Batteries and electronics of a rail dolly, about 8 kg, hang in a tub through two decks. Separate walls close its ends and lids its top. Heights are from its underside, x from its middle.

- Deck openings 526 × 238 mm, at 92–110 and 142–160. Spacers between them stand 236.8 mm apart and hold the tub by M4 screws at x ±213, height 126, with 3 mm jig holes beside them at x ±227.
- Lids rest at 185. A saddle 208 mm long crosses the top, its underside at 160.
- End walls 20 mm thick, centred at x ±250: M4 from below at y 0 and ±85, M3 from the sides at heights 101 and 151, heads flush.
- Equipment plate: M4 at x 0 and ±222, y ±97. Three M12 sensors look down at (−124, 50), (124, −50), (42, 22).
- Near side: panel centred at height 47, M3 at ±37 both ways; its nuts reach 31.7 sideways and 38 up and down, but the stop button's reaches 39.7 down if a corner points there.
- Far side: M12 fittings at x 0 and −50, height 57.
- 20 a year.

One sheet of 2 mm 5052, laser cut and bent twice to a U, gives floor and both sides without a weld. The alloy takes the 2 mm inside radius. A black powder coat finishes it.

At 236 mm wide it has 0.4 mm a side between the spacers, for the bends' tolerance and the coat. It is 520 mm long and 185 mm high. A notch of 210 × 27 mm in the top of both sides clears the saddle by 1 mm at each end and 2 mm below.

Four clinch nuts take the hanging screws, at 8 × 9.81 / 4 = 20 N each for the contents. The panel's nuts pass a 64 × 78 mm window, if the stop button's is set with a flat down. It measures 25.4 mm over its corners, and with one down it would stand 0.7 mm past the window's edge. So that nut is held still and the button turned to tighten it. Sensor holes are 14 mm, so the equipment plate alone places the sensors. The M3 heads sink 1.7 mm into the 2 mm sheet. These countersinks and the holes near a bend are made after bending, so that the bend can't pull them out of shape.

The part in build123d (millimetres):

```python
"""Tub. The part has z = 0 on its underside; the sizes named _Z count from the ground, TUB_Z lower."""

import math
from build123d import *

CLEARANCE = {3: 3.4, 4: 4.5, 5: 5.5, 6: 6.6, 8: 9}
DECK_T, DECK_GAP, LOWER_DECK_Z = 18, 32, 120
GAP_Z = LOWER_DECK_Z + DECK_T
UPPER_DECK_Z = GAP_Z + DECK_GAP
SPACER_SCREW_X, SPACER_JIG_X = 213, 227
TUB_L, TUB_W, TUB_H, TUB_T, TUB_Z = 520, 236, 185, 2, 28
TUB_NOTCH = (210, 27)  # under the saddle
WALL_T = 20
WALL_SCREW_X = TUB_L / 2 - WALL_T / 2
WALL_SIDE_Z = (LOWER_DECK_Z + DECK_T / 2, UPPER_DECK_Z + DECK_T / 2)  # behind the decks
WALL_FLOOR_Y = (-85, 0, 85)
MID_Z = GAP_Z + DECK_GAP / 2
PANEL_Z = 75
PANEL_EAR = 37
PANEL_WINDOW = (64, 78)
ANTENNA_Z, VIDEO_X = 85, -50  # on the far wall
TRAY_BOLTS = [(x, y) for x in (-222, 0, 222) for y in (-97, 97)]
END_SENSORS, CURVE_SENSOR = [(-124, 50), (124, -50)], (42, 22)  # each looks down on its own lane, which stays between the bogies in curves
SENSORS = END_SENSORS + [CURVE_SENSOR]
DOWN = (0, 0, -1)
EAST = (1, 0, 0)
NORTH = (0, 1, 0)
CUT = Mode.SUBTRACT


def rounded(corners, plane=Plane.XY):
    """The face inside corners (x, y) or (x, y, radius). Radii that would overlap shrink until they meet."""
    points, count = [Vector(c[0], c[1]) for c in corners], len(corners)
    sides = [points[(k + 1) % count] - points[k] for k in range(count)]
    turns = [math.radians(sides[k - 1].get_angle(sides[k])) for k in range(count)]
    backs = [(c[2] if len(c) > 2 else 0) * math.tan(turn / 2) for c, turn in zip(corners, turns)]
    for k in range(count):
        both = backs[k] + backs[(k + 1) % count]
        if both and both > sides[k].length - 0.05:
            for j in (k, (k + 1) % count):
                backs[j] *= sides[k].length / both
    ends = [(points[k] - sides[k - 1].normalized() * backs[k], points[k] + sides[k].normalized() * backs[k]) for k in range(count)]
    edges = []
    for k, (start, end) in enumerate(ends):
        if backs[k] > 1e-6:
            edges.append(Edge.make_tangent_arc(start, sides[k - 1], end))
        if (ends[(k + 1) % count][0] - end).length > 1e-6:
            edges.append(Edge.make_line(end, ends[(k + 1) % count][0]))
    face = Face(Wire(edges))
    return plane * (face if face.normal_at().Z > 0 else -face)


def flip(corners, x=-1, y=1):
    return [(x * c[0], y * c[1], *c[2:]) for c in corners]


def halves(half):
    """A whole outline from the half on +x."""
    return half + flip([c for c in half if c[0]])[::-1]


def corners_of(x, y):
    return [(sx * x, sy * y) for sx in (-1, 1) for sy in (-1, 1)]


def section(corners):
    """The half section of a turned piece through corners (diameter, z) or (diameter, z, chamfer)."""
    points, out = [Vector(c[0] / 2, c[1]) for c in corners], []
    for k, (point, corner) in enumerate(zip(points, corners)):
        others = (points[k - 1], points[(k + 1) % len(points)])
        out += [point + (other - point).normalized() * corner[2] for other in others] if len(corner) > 2 else [point]
    return rounded([(p.X, p.Y) for p in out], Plane.XZ)


def facing(point, way):
    """The place at a point whose z points along way."""
    return Plane(origin=point, x_dir=NORTH if abs(way[0]) > 0.9 else EAST, z_dir=way).location


def beneath(points, z):
    return [facing((x, y, z), DOWN) for x, y in points]


def hole(places, steps):
    """Cuts a hole of steps (diameter, depth) at each place."""
    tool = Solid.revolve(section([(0, 0), *((d, -depth) for d, depth in steps), (0, -steps[-1][1])]), 360, Axis.Z)
    with Locations(*places):
        add(tool, mode=CUT)


def drilled(places, d, depth):
    hole(places, [(d, 0), (d, depth)])


def countersunk(places, m, depth, head=2.24):
    """For ISO 10642 screws, or for others whose cone is head times their size."""
    hole(places, [(head * m, 0), (CLEARANCE[m], (head * m - CLEARANCE[m]) / 2), (CLEARANCE[m], depth)])


def tub_side_holes(side):
    """(x, height above the ground, diameter) of the plain holes in the near (-1) or far (1) wall."""
    holes = [(s * x, MID_Z, d) for s in (-1, 1) for x, d in ((SPACER_SCREW_X, 5.4), (SPACER_JIG_X, 3))]
    if side > 0:
        return holes + [(x, ANTENNA_Z, 12.5) for x in (0, VIDEO_X)]
    return holes + [(x, PANEL_Z + z, 4.2) for x, z in corners_of(PANEL_EAR, PANEL_EAR)]


def tub_floor_holes():
    """(x, y, diameter)"""
    screws = TRAY_BOLTS + [(s * WALL_SCREW_X, y) for s in (-1, 1) for y in WALL_FLOOR_Y]
    return [(x, y, CLEARANCE[4]) for x, y in screws] + [(x, y, 14) for x, y in SENSORS]


def tub_wall_screws():
    return [facing((x, y, z - TUB_Z), (0, math.copysign(1, y), 0)) for x, y in corners_of(WALL_SCREW_X, TUB_W / 2) for z in WALL_SIDE_Z]


half, inside = TUB_W / 2, TUB_W / 2 - TUB_T
with BuildPart() as tub:
    extrude(rounded(halves([(half, 0, 2 * TUB_T), (half, TUB_H), (inside, TUB_H), (inside, TUB_T, TUB_T)]), Plane.YZ), TUB_L / 2, both=True)
    with BuildSketch(Plane.XZ):
        with Locations((0, TUB_H)):
            RectangleRounded(TUB_NOTCH[0], 2 * TUB_NOTCH[1], 3)
    extrude(amount=half, both=True, mode=CUT)
    with BuildSketch(Plane.XZ.offset(inside)):
        with Locations((0, PANEL_Z - TUB_Z)):
            RectangleRounded(*PANEL_WINDOW, 4)
    extrude(amount=TUB_T, mode=CUT)
    for side in (-1, 1):
        for x, z, d in tub_side_holes(side):
            drilled([facing((x, side * half, z - TUB_Z), (0, side, 0))], d, TUB_T)
    for x, y, d in tub_floor_holes():
        drilled(beneath([(x, y)], 0), d, TUB_T)
    countersunk(tub_wall_screws(), 3, TUB_T)

result = tub.part
```
